Along each side of a rover, this housing carries two driven wheels and has room for the battery. Datum: the hull's side plane, mid-length at axle height; x along, y up, z outward.

- End boxes: M3 threads at (±75, 5) and (±75, 67), in pockets 7 across, 2 deep.
- Axles at (±127, 0). Wheels start at z = 36; 330 N upward each, at z = 62, in a drop.
- Motor plates, 8 thick, inner face at z = 26: radius 24 round the axle, straight-sided to 34 up a 38° slope. M3 screws 0 and 28 up it, ±20.5 across.
- Gearmotors behind them, 46 x 32 x 25, ending 31 up the slope, motor 24.4 across beyond; they run hot and go in from the hull side.
- Battery 106 x 34 x 24, strapped, lifted out upward by a ribbon, 12 x 0.3, that runs under it.
- Lid 137.6 x 28.6 x 3 on top, M2 screws at x = ±64.
- Covers close the legs at z = 0. M3 screws 0 and 62 up the slope, 23.5 above the axle's line, and 0 and 30 up it, 23.5 below. Groove 1.6 wide, 1 deep, 120° round the leg's end at radius 26.15.
- Rain; 200 a year, for both sides.

Making the arch's outline and fixings symmetrical end to end lets one shape serve both sides. It is 32 mm deep with 3 mm walls and open toward the hull, where the gearmotors go in.

The drop rules the print. Each wheel puts 330 x 36 mm = 11.9 N m into its motor plate's four screws. I print in PETG with the outer face down, so that the layers run along the legs, and fill walls and bosses solid. The bosses remain the weak spot and need a drop test.

Each motor plate sits in a 6 mm recess on a 2.5 mm ledge. The window behind it leaves 0.5 mm of air round the hot gearbox. Screw tubes, 10 mm square, end in 6.4 mm spigots, which share the shear with the screws if the joint slips.

The battery lies between stops on a shelf notched for its strap. The lid's ledge slopes underneath, so that the battery slides past. Holes of 4 mm drain the floor and both legs.

The model, in CadQuery:

```python
"""Side housing. An arch with two legs, open toward the hull. The same piece serves both sides."""

import math
import cadquery as cq

WHEELBASE = 254
HULL_L = 138
HULL_H = 72
WALL, THIN_WALL = 3, 2.5
PLAY = 0.2  # a side, between printed pieces
SEAM, LEAD_IN = 0.4, 0.4
REBATE = 1.5  # width of the ledge under the lid, here called the top strip
DRAIN_D = 4
POST_D = 8
CAP_T = 12
DECK_L = HULL_L + 2 * CAP_T
SIDE_W = 32
LEG_ANGLE = math.degrees(math.atan2(HULL_H, WHEELBASE - DECK_L))
LEG_R = HULL_H / 2 * math.cos(math.radians(LEG_ANGLE))
LEGS = [
    cq.Location((WHEELBASE / 2, 0, 0), (0, 0, 1), 180 - LEG_ANGLE),
    cq.Location((-WHEELBASE / 2, 0, 0), (0, 0, 1), LEG_ANGLE),
]
SIDE_SCREWS = [(x, y) for x in (-(HULL_L + CAP_T) / 2, (HULL_L + CAP_T) / 2) for y in (5, HULL_H - 5)]
SIDE_SCREW_Z, TUBE_W, SPIGOT_D, SPIGOT_L = 27, 10, 6.4, 2
COVER_SCREWS = [(0, 23.5), (62, 23.5), (0, -23.5), (30, -23.5)]  # up the leg and across it
TONGUE_W, TONGUE_H, TONGUE_ARC = 1.2, 0.8, 120  # locates a cover on the leg's round end
STRIP_W, STRIP_SCREW_X, LUG_H = SIDE_W - WALL, 64, 8
SHELF_Y, STOP_H = 8, 12  # battery shelf
PACK_L = 106
PACK_T = 24
STRAP_W = 16
STRAP_Y = 16
RIBBON_W = 12
RIBBON_T = 0.3
SIDE_DRAINS, SIDE_DRAIN_Z = [(end * x, y) for end in (-1, 1) for x, y in ((WHEELBASE / 2, -LEG_R), (PACK_L / 2 + 9, 0))], 5
RECESS, LEDGE_T, BOSS_H, MOUNT_PLAY = 6, 2.5, 9, 0.3  # the motor plate's seat in the leg's outer wall
MOTOR_Z = SIDE_W - RECESS
MOUNT_R = 24
MOUNT_END = 34
MOUNT_CORNER = 5
MOUNT_SCREWS = [(x, y) for x in (0, 28) for y in (-20.5, 20.5)]
GEARBOX_L = 46
GEARBOX_W = 32
GEARBOX_R = 3
GEARBOX_NOSE = 15
MOTOR_AIR = 0.5  # between the gearmotor and the leg
CAN_L = 31
M3_COARSE = 3.6
M3_HEAD_HOLE = 6.2
M2_POCKET, M3_POCKET = (1.5, 6), (2, 7.5)  # radius and depth


def on_leg(leg, z=0):
    """A workplane at height z, with its origin on the axle and x up the leg."""
    return cq.Workplane(cq.Plane(leg * cq.Location((0, 0, z))))


def cover_seats(leg):
    """The cover screws of a leg, which mirror those of the other."""
    way = -1 if leg is LEGS[0] else 1
    return on_leg(leg).pushPoints([(x, way * y) for x, y in COVER_SCREWS])


def side_outline():
    """A leg runs from the full height of the hull's end down to a round about the axle."""
    top, bottom = ((LEGS[1] * cq.Location((0, t, 0))).toTuple()[0] for t in (LEG_R, -LEG_R))
    return (
        cq.Workplane("XY")
        .moveTo(-DECK_L / 2, 0)
        .lineTo(DECK_L / 2, 0)
        .lineTo(-bottom[0], bottom[1])
        .threePointArc((WHEELBASE / 2 + LEG_R, 0), (-top[0], top[1]))
        .lineTo(DECK_L / 2, HULL_H)
        .lineTo(-DECK_L / 2, HULL_H)
        .lineTo(top[0], top[1])
        .threePointArc((-WHEELBASE / 2 - LEG_R, 0), (bottom[0], bottom[1]))
        .close()
    )


def mount_outline(plane, more=0):
    """The motor plate, or so much more all round."""
    r, end, corner = MOUNT_R + more, MOUNT_END + more, MOUNT_CORNER + more
    return (
        plane.moveTo(0, r)
        .threePointArc((-r, 0), (0, -r))
        .lineTo(end - corner, -r)
        .tangentArcPoint((end, corner - r), relative=False)
        .lineTo(end, r - corner)
        .tangentArcPoint((end - corner, r), relative=False)
        .close()
    )


def tongue_outline(plane):
    """An arc along the inner edge of the wall round a leg's end."""
    inner = LEG_R - WALL + PLAY
    outer = inner + TONGUE_W
    half = math.radians(TONGUE_ARC / 2)
    c, s = -math.cos(half), math.sin(half)
    return (
        plane.moveTo(outer * c, outer * s)
        .threePointArc((-outer, 0), (outer * c, -outer * s))
        .tangentArcPoint((inner * c, -inner * s), relative=False)
        .threePointArc((-inner, 0), (inner * c, inner * s))
        .tangentArcPoint((outer * c, outer * s), relative=False)
        .close()
    )


side = side_outline().extrude(SIDE_W).faces("<Z or >Z").edges().chamfer(SEAM)

cavity = (
    side_outline()
    .offset2D(-WALL, "intersection")
    .extrude(STRIP_W)
    .cut(cq.Workplane("XY").pushPoints(SIDE_SCREWS).rect(TUBE_W, TUBE_W).extrude(STRIP_W))
)
for leg in LEGS:  # ribs for the leg covers' inserts
    cavity = cavity.cut(cover_seats(leg).rect(POST_D, POST_D).extrude(STRIP_W))
lugs = (  # lugs for the top strip
    cq.Workplane("XY")
    .pushPoints([(end * (STRIP_SCREW_X + CAP_T / 4), HULL_H - WALL - LUG_H / 2) for end in (-1, 1)])
    .rect(CAP_T + POST_D / 2, LUG_H)
    .extrude(STRIP_W)
)
side = side.cut(cavity.cut(lugs))
side = side.cut(
    cq.Workplane("XY", origin=(0, HULL_H - WALL, 0)).box(HULL_L, WALL, STRIP_W, centered=(True, False, False))
)

# the strip's ledge slopes underneath, so that the pack slides past it
ledge = (
    cq.Workplane("ZY")
    .polyline([
        (STRIP_W, HULL_H - WALL),
        (STRIP_W - REBATE, HULL_H - WALL),
        (STRIP_W - REBATE, HULL_H - WALL - 1),
        (STRIP_W, HULL_H - WALL - 1 - 3 * REBATE),
    ])
    .close()
    .extrude(HULL_L / 2, both=True)
)
side = side.union(ledge)

# shelf with end stops for the battery, grooved for its ribbon and notched for its strap
stop_x = (PACK_L + 1) / 2
shelf_half = [
    (RIBBON_W / 2 + 2, SHELF_Y - RIBBON_T - PLAY),
    (RIBBON_W / 2 + 2, SHELF_Y),
    (stop_x, SHELF_Y),
    (stop_x, SHELF_Y + STOP_H - REBATE),
    (stop_x + REBATE, SHELF_Y + STOP_H),
    (stop_x + THIN_WALL, SHELF_Y + STOP_H),
    (stop_x + THIN_WALL, SHELF_Y - THIN_WALL),
]
shelf = (
    cq.Workplane("XY")
    .polyline(shelf_half + [(-x, y) for x, y in reversed(shelf_half)])
    .close()
    .extrude(STRIP_W)
)
# the closed notch is gabled, to print without support
half, gap = STRAP_W / 2 + 1, (STRIP_W - PACK_T) / 2
notches = (
    cq.Workplane("XZ", origin=(-STRAP_Y, SHELF_Y, 0))
    .polyline([
        (-half, STRIP_W),
        (-half, STRIP_W - gap),
        (0, STRIP_W - gap - half),
        (half, STRIP_W - gap),
        (half, STRIP_W),
    ])
    .close()
    .moveTo(0, gap / 2)
    .rect(2 * half, gap)
    .extrude(THIN_WALL)
)
side = side.union(shelf).cut(notches)

# behind each wheel, a window with a ledge and four bosses for the motor plate
for leg in LEGS:
    side = side.union(mount_outline(on_leg(leg, STRIP_W), WALL).extrude(WALL - RECESS - LEDGE_T))
    side = side.union(on_leg(leg, MOTOR_Z).pushPoints(MOUNT_SCREWS).rect(POST_D, POST_D + 2).extrude(-BOSS_H))
    side = side.cut(mount_outline(on_leg(leg, SIDE_W), MOUNT_PLAY).extrude(-RECESS))
    room_l = GEARBOX_L + CAN_L / 2
    room = (  # room for the gearmotor, which touches no plastic
        on_leg(leg, MOTOR_Z + MOTOR_AIR)
        .moveTo(room_l / 2 - GEARBOX_NOSE - MOTOR_AIR, 0)
        .rect(room_l, GEARBOX_W + 2 * MOTOR_AIR)
        .extrude(-BOSS_H - 2 * MOTOR_AIR)
        .edges("|Z")
        .fillet(GEARBOX_R + MOTOR_AIR)
    )
    side = side.cut(room)
    side = side.cut(on_leg(leg, MOTOR_Z).pushPoints(MOUNT_SCREWS).circle(M3_POCKET[0]).extrude(-M3_POCKET[1]))

for x, y in SIDE_DRAINS:  # drains in the floor and in each leg's end
    side = side.cut(
        cq.Workplane("XZ", origin=(x, y, SIDE_DRAIN_Z)).circle(DRAIN_D / 2).extrude(WALL + 1, both=True)
    )

# the screw tubes end in spigots that enter the end boxes
side = (
    side.union(cq.Workplane("XY").pushPoints(SIDE_SCREWS).circle(SPIGOT_D / 2).extrude(-SPIGOT_L))
    .faces("<Z")
    .edges()
    .chamfer(LEAD_IN)
)
for leg in LEGS:
    side = side.union(tongue_outline(on_leg(leg)).extrude(-TONGUE_H))

side = (
    side.faces(">Z")
    .workplane(origin=(0, 0, SIDE_W))
    .pushPoints(SIDE_SCREWS)
    .cboreHole(M3_COARSE, M3_HEAD_HOLE, SIDE_W - SIDE_SCREW_Z)
)
for leg in LEGS:
    side = side.cut(cover_seats(leg).circle(M3_POCKET[0]).extrude(M3_POCKET[1]))
side = side.cut(
    cq.Workplane("XZ", origin=(0, HULL_H - WALL, STRIP_W / 2))
    .pushPoints([(-STRIP_SCREW_X, 0), (STRIP_SCREW_X, 0)])
    .circle(M2_POCKET[0])
    .extrude(M2_POCKET[1])
)

result = side
```
